- Job: carries a friction disc in a prosthetic elbow's drive, and links it to a brake and a belt.
- Positions along the shaft, z from the forearm's mid-plane:
  - lower bearing 684, 4 mm bore: -23.7 to -19.7
  - brake hub, 5.03 mm bore with a flat 2.1 mm from the axis: -14.7 to -6.7
  - disc hub, 5.98 mm bore: 16 to 22.5; the upper bearing sits round it, centred on 20.5
  - belt pulley, 4 mm D bore with its flat 1.5 mm from the axis: 26.7 to 31.5
- Shaft, disc and pulley sink by up to 1 mm toward -z as the drive wears; the brake hub stays where it is.
- A wheel presses the disc with up to 100 N, as far as 23.8 mm off the axis. The belt pulls with 60 N across. Torque 0.32 Nm.
- Runs dry; no oil may reach the disc. 60 a year.

The off-centre push bends the shaft afresh at every turn, so fatigue decides. The lower bearing takes (100 x 23.8 + 60 x 8.2) / 42.2 = 68 N. At z = 14.5, where the 5 mm shaft begins to thicken, that is 2.5 Nm or about 200 MPa. Tempered 42CrMo4 lasts at about 360 MPa in a smooth blend.

The disc is pressed on, and the edge of a press fit is a notch. So its seat is 6 mm thick, and an arc of 2.5 mm radius leads down to the 5 mm shaft.

The brake's flat runs from -19.7 to -4.7, so the hub still lies wholly on it when the shaft has sunk by 1 mm. The pulley has its own flat on the 3.97 mm upper end.

Disc seat, blend and lower journal are turned in one chucking, which keeps them true to each other. The steel is blackened and waxed dry.

CAD program (CadQuery, mm):

```python
"""Disc shaft."""

import cadquery as cq

FRAME_OUT = 25.5
FRAME_BOSS = 20.7
BELT_Z = 26.7
BELT_WIDTH = 4
DISC_Z = (16, 18.2)
DISC_BEARINGS = (18.5, -19.7)
DISC_FLOAT = 1
HUB_BEARING = (12, 18, 4)
DISC_SHAFT_D, DISC_SEAT_D, DISC_SEAT_BLEND = 5, 6, 1.5
DISC_TOP = DISC_BEARINGS[0] + HUB_BEARING[2]
BRAKE_LENGTH = 14
RUN = 0.03
TIGHT = 0.006


def flat(x, start, end):
    """The material to remove beyond x, between two heights."""
    return (
        cq.Workplane("XY", origin=(x, 0, start))
        .box(4 - x, 6, end - start, centered=(False, True, False))
    )


PULLEY_Z = (BELT_Z - 0.8, BELT_Z + BELT_WIDTH + 0.8)
BRAKE_TOP = BRAKE_LENGTH - FRAME_BOSS
BRAKE_FLAT = 2.1
BRAKE_FLAT_END = BRAKE_TOP + DISC_FLOAT + 1

# From tempered bar; blackened and waxed dry, not oiled. The disc's seat is thicker than the shaft and blends into it, so that the press fit makes no notch where it bends most
lower, face, end = DISC_BEARINGS[1], DISC_Z[0], PULLEY_Z[1]
part = (
    cq.Workplane("XZ")
    .moveTo(0, lower - 4)
    .lineTo(3.4 / 2, lower - 4)
    .lineTo((4 + TIGHT) / 2, lower - 3.7)
    .lineTo((4 + TIGHT) / 2, lower)  # journal for bearing 684
    .lineTo(DISC_SHAFT_D / 2, lower)
    .lineTo(DISC_SHAFT_D / 2, face - DISC_SEAT_BLEND)
    .tangentArcPoint((DISC_SEAT_D / 2, face), relative=False)
    .lineTo(DISC_SEAT_D / 2, DISC_TOP - 0.5)
    .lineTo((DISC_SEAT_D - 0.6) / 2, DISC_TOP)
    .lineTo((4 - RUN) / 2, DISC_TOP)
    .lineTo((4 - RUN) / 2, end - 0.3)
    .lineTo(3.4 / 2, end)
    .lineTo(0, end)
    .close()
    .revolve(360, (0, 0, 0), (0, 1, 0))
    .cut(flat(BRAKE_FLAT, lower, BRAKE_FLAT_END))  # the brake's hub slides on this flat
    .cut(flat(1.5, FRAME_OUT, end))  # flat for the pulley
)

result = part
```
